Rear housing half of a clip-on current sensor; 30,000 a year.

Datum: outer face z = 0, window centreline x = 0, window floor y = -15. The window is 34 wide, open upward.

- Front half: permanent joint at z = 13.5.
- U-shaped steel core, 10 x 10 section, mid-plane z = 14.5: legs at x = ±31.5, yoke y = -28.5 to -18.5, pushed toward -y with 10 N.
- Coils, 21 square, on the legs up to y = 22.9; their 13.4 square sleeves continue upward and out.
- Closing bar above y = 26. Its two tabs start at z = 2.7, with 4.6 eyes at (±56.3, 25.5). They latch and pivot there, 3 N each.
- Circuit board: x = ±25.5, y = -40.6 to -39.
- Two 2.8 leads leave through the end at y = -51, at x = ±9.5, z = 14.9. The front half presses them down; each bears 50 N. Inside, each runs on through the board and loops back to it at x = ±23.5, at the same z.
- A mounting tie crosses the sides, x = ±46, between y = -11.5 and -1.
- A lock passes through at (±50, 19.5), in 4.4 holes.

Dry, 60 °C, 600 V, UL 94 V-0.

The shell has to locate a core, hold two leads and carry a latch, all in one piece. That calls for injection moulding, in PC-ABS V0, with 2.5 mm walls and 1° of draft.

- **Joint:** a lip 1 mm wide and 1.2 mm high locates the front half. A 0.3 mm ridge on it melts in an ultrasonic weld.
- **Core:** three ribs end at z = 9.5, under the yoke. Three more stand 0.1 mm off its -y side and take the 10 N. All are 1.2 mm thick at the top and thicken toward the floor, so they release from the mould.
- **Latch:** 4 mm studs stand on the ears and enter the eyes by about 1 mm. The 0.3 mm of play all round lets the tabs pivot. Their sides are square, so the bar's pull can't lift the tabs off.
- **Leads:** two saddles each, with seats 2.3 mm wide for the 2.8 mm lead, squeeze the insulation. Ribs beside them carry the pull to the end wall.

CAD program (build123d, mm):

```python
"""Rear shell."""

from math import cos, radians, sin, tan
from build123d import *

DEPTH, SEAM, WALL, EDGE_R, DRAFT = 29, 13.5, 2.5, 2, 1
MID = DEPTH / 2
FIT, PLAY, LOOSE = 0.1, 0.2, 0.4
STEP = 0.5  # walls that stand on an ear or a tab lean inward, and so step back at the seam
SIDE_X, END_Y, EAR_X, EAR_Y, EAR_ROOT_Y, CHEEK_X, CHEEK_Y = 46, -51, 60.7, 35.5, 12, 43.5, 46.5
WINDOW_X, WINDOW_Y0, WINDOW_Y1, WINDOW_R = 17, -15, 26, 3.5  # CT window for a bar 40 x 10 or a cable of 30
DECK_Y = WINDOW_Y1 - PLAY
FLANK = [(21.5, END_Y, 6), (SIDE_X, -21.5, 6)]
EAR = [(SIDE_X, EAR_ROOT_Y, 0), (EAR_X, 22.5, 4), (EAR_X, EAR_Y, 4), (CHEEK_X, EAR_Y, 0)]
CHEEK = [(CHEEK_X, 37.7, 3), (31, CHEEK_Y, 4), (WINDOW_X, CHEEK_Y, 0)]
SILL = [(WINDOW_X, WINDOW_Y0, WINDOW_R)]
FACE = FLANK + EAR + CHEEK + SILL
HOLLOW = FLANK + [(SIDE_X, DECK_Y, WINDOW_R), (WINDOW_X, DECK_Y, WINDOW_R)] + SILL
LOCK_HOLE_D, LOCK_HOLE_X, LOCK_HOLE_Y = 4.4, 50, 19.5
BEAD_R, BEAD_X, BEAD_YS = 1.9, 45.3, (1.5, -14)
LEAD_D, LEAD_X, LEAD_SLOT = 2.8, 9.5, 3  # 18 AWG, 600 V
LEAD_Z = SEAM + LEAD_D / 2
NIP, NIP_YS = 2.3, (-42.3, -45.8)  # strain relief: each lead is squeezed twice, in a saddle under a tooth
NIP_W, NIP_T, NIP_R, NIP_CHEEK = 6.6, 1.5, 0.3, 12.4
TOOTH_Z = LEAD_Z + NIP / 2
FLOOR_R, RIB, RIB_DRAFT, RIB_LEAD, CRADLE_X, SIDE_STOP_Y = 0.6, 1.2, 0.5, 0.7, 15, -19.5
LIP_W, LIP_H, DIRECTOR_W, DIRECTOR_H = 1, 1.2, 0.7, 0.3
STUD_X = 56.3
STUD_Y = 25.5
STUD_D = 4
STUD_R = 0.2
STUD_BORE = 1.5
CATCH = 1
STUD_SLOPE = 6
STRIP = 10
LEG = 10
LEG_X = 31.5
YOKE_Y = -18.5
BARREL = 13.4
STAND_OFF = 10.5
BOARD_Y = YOKE_Y - LEG - STAND_OFF
UP = (Align.CENTER, Align.CENTER, Align.MIN)
SIDES = (-1, 1)


def outline(corners, inset=0, mirrored=True):
    """A polygon with rounded corners, completed about the y axis."""
    if mirrored:
        corners = corners + [(-x, y, r) for x, y, r in reversed(corners)]
    with BuildSketch() as plan:
        Polygon(*[(x, y) for x, y, r in corners], align=None)
        for x, y, r in corners:
            if r:
                fillet(plan.vertices().sort_by_distance((x, y, 0))[0], r)
        if inset:
            offset(amount=-inset)
    return plan.sketch


def drafted(plan, start, end, angle=DRAFT):
    """A prism that narrows from z = start to z = end; with a negative angle it widens."""
    with BuildPart() as part:
        with BuildSketch(Plane.XY.offset(start)):
            add(plan)
        extrude(amount=end - start)
        draft(part.faces().filter_by(Plane.XY, reverse=True), Plane((0, 0, start), z_dir=(0, 0, end - start)), angle)
    return part.part


def pair(x, y, z=0):
    return Locations((-x, y, z), (x, y, z))


def rib(y0, y1, top, floor, width=RIB, lead=0):
    """A rib along y that thickens toward the floor, with a lead-in at its end y0."""
    with BuildPart() as part:
        add(drafted(outline([(width / 2, y, 0) for y in sorted((y0, y1))]), top, floor, -RIB_DRAFT))
        if lead:
            chamfer(part.edges().sort_by_distance((0, y0, top))[0], lead)
    return part.part


def bar_room(height):
    """The open room over a shell's ears and cheeks, in which the bar swings."""
    x, y, far = SIDE_X - STEP, EAR_ROOT_Y - STEP, 2 * EAR_X
    return drafted(outline([(x, DECK_Y, EDGE_R), (x, y, 0), (far, y, 0), (far, far, 0)]), height, WALL)


def shell(height):
    """What both shells share. The outer face is z = 0 and the rim z = height."""
    with BuildPart() as part:
        add(drafted(outline(FACE), height, 0))
        fillet(part.faces().sort_by(Axis.Z)[0].edges(), EDGE_R)
        for y in BEAD_YS:  # a mounting tie lies between the beads
            with pair(BEAD_X, y, WALL):
                Sphere(BEAD_R)
                Cone(BEAD_R, BEAD_R + (height - WALL) * tan(radians(DRAFT)), height - WALL, align=UP)
        add(bar_room(height), mode=Mode.SUBTRACT)
        add(drafted(outline(HOLLOW, WALL), height, WALL), mode=Mode.SUBTRACT)
        fillet(part.faces().filter_by(Plane.XY).sort_by_distance((0, BOARD_Y, WALL))[0].edges(), FLOOR_R)
        with pair(LOCK_HOLE_X, LOCK_HOLE_Y):
            Cylinder(LOCK_HOLE_D / 2, WALL, align=UP, mode=Mode.SUBTRACT)
        mirror(add(Pos(STUD_X, STUD_Y, WALL) * stud()), Plane.YZ)
    return part.part


def stud():
    """Pivot and catch for a tab, square all round. Its top slopes as the pinched tab does."""
    top, slope = PLAY + CATCH, radians(STUD_SLOPE)
    with BuildPart() as part:
        Cylinder(STUD_D / 2, 2 * top, align=UP)
        split(bisect_by=Plane((0, 0, top), z_dir=(-sin(slope), 0, cos(slope))), keep=Keep.BOTTOM)
        fillet(part.faces().sort_by(Axis.Z)[-1].edges(), STUD_R)
        Hole(STUD_BORE / 2)
    return part.part


def leg_openings(y, depth, play, flare=0):
    """Two notches for the bobbins' sleeves, in a half whose middle plane is at z = 0. They have their play at y, and flare toward the leads."""
    half, spread = BARREL / 2 + play, tan(radians(flare))
    notch = drafted(outline([(half - dy * spread, y + dy, 0) for dy in (-WALL - STEP, STEP)]), -depth, WALL, -DRAFT)
    return [Pos(side * LEG_X, 0) * notch for side in SIDES]


def saddle():
    """A rib across a lead, with a round seat whose mouth and edges are broken."""
    top = TOOTH_Z - PLAY
    with BuildPart() as part:
        add(rib(-NIP_T / 2, NIP_T / 2, top, WALL, NIP_W))
        with BuildSketch(Plane.XZ), Locations((0, top)):
            SlotCenterToCenter(2 * (top - LEAD_Z), NIP, rotation=90)
        extrude(amount=NIP_T, both=True, mode=Mode.SUBTRACT)
        fillet([e for e in part.edges() if abs(e.center().X) < NIP / 2 + FIT and e.center().Z > SEAM], NIP_R)
    return part.part


def nips(jaw):
    """One shell's jaws on a lead, and two cheeks that take a pull on them to the end wall."""
    cheek = rib(END_Y + WALL - STEP, NIP_YS[0], NIP_CHEEK, WALL)
    return [Pos(0, y) * jaw for y in NIP_YS] + [Pos(side * ((LEAD_SLOT + RIB) / 2 + PLAY), 0) * cheek for side in SIDES]


def director(rim, inset, base):
    """The energy director of a weld: a ridge round the rim, which melts."""
    with BuildPart() as part:
        add(drafted(outline(rim, inset), base, base + DIRECTOR_H, 45))
        add(drafted(outline(rim, inset + DIRECTOR_W), base, base + DIRECTOR_H, -45), mode=Mode.SUBTRACT)
    return part.part


with BuildPart() as part:
    add(shell(SEAM))
    with BuildSketch(Plane.XY.offset(SEAM)):  # lip that locates the front shell
        add(outline(HOLLOW, WALL - LIP_W))
        add(outline(HOLLOW, WALL), mode=Mode.SUBTRACT)
    extrude(amount=LIP_H)
    add(director(HOLLOW, WALL - LIP_W + FIT, SEAM + LIP_H))
    with pair(LEAD_X, END_Y + WALL, SEAM):
        Box(LEAD_SLOT, 2 * WALL, LEAD_SLOT, align=UP, mode=Mode.SUBTRACT)
        with Locations((0, 0, LIP_H)):  # the weld's ridge stops short of the leads
            Box(NIP_W, 2 * WALL, LEAD_SLOT, align=UP, mode=Mode.SUBTRACT)
    with pair(LEAD_X, END_Y, SEAM):  # the rim's edge is broken under each lead
        Box(LEAD_SLOT, NIP_R, NIP_R, rotation=(45, 0, 0), mode=Mode.SUBTRACT)
    with pair(LEAD_X, 0):
        add(nips(saddle()))
    with Locations((0, 0, MID)):
        add(leg_openings(DECK_Y, BARREL / 2, FIT), mode=Mode.SUBTRACT)
    # cradles for the yoke, with stops below and beside it; toward the bar, the bobbins stop it on the deck
    for x in (-CRADLE_X, 0, CRADLE_X):
        with Locations((x, 0)):
            add(rib(YOKE_Y - LEG - STEP, WINDOW_Y0 - WALL + STEP, MID - STRIP / 2, WALL))
            add(rib(YOKE_Y - LEG - FIT, BOARD_Y + 1, SEAM - STEP if x else MID + 2, WALL, lead=RIB_LEAD))  # the outer ones stay under the leads' loops
    with Locations((0, SIDE_STOP_Y)), PolarLocations(0, 2, 90):
        add(rib(LEG_X + LEG / 2 + LOOSE, SIDE_X - WALL + STEP, SEAM - PLAY, WALL, lead=RIB_LEAD))

result = part.part
```
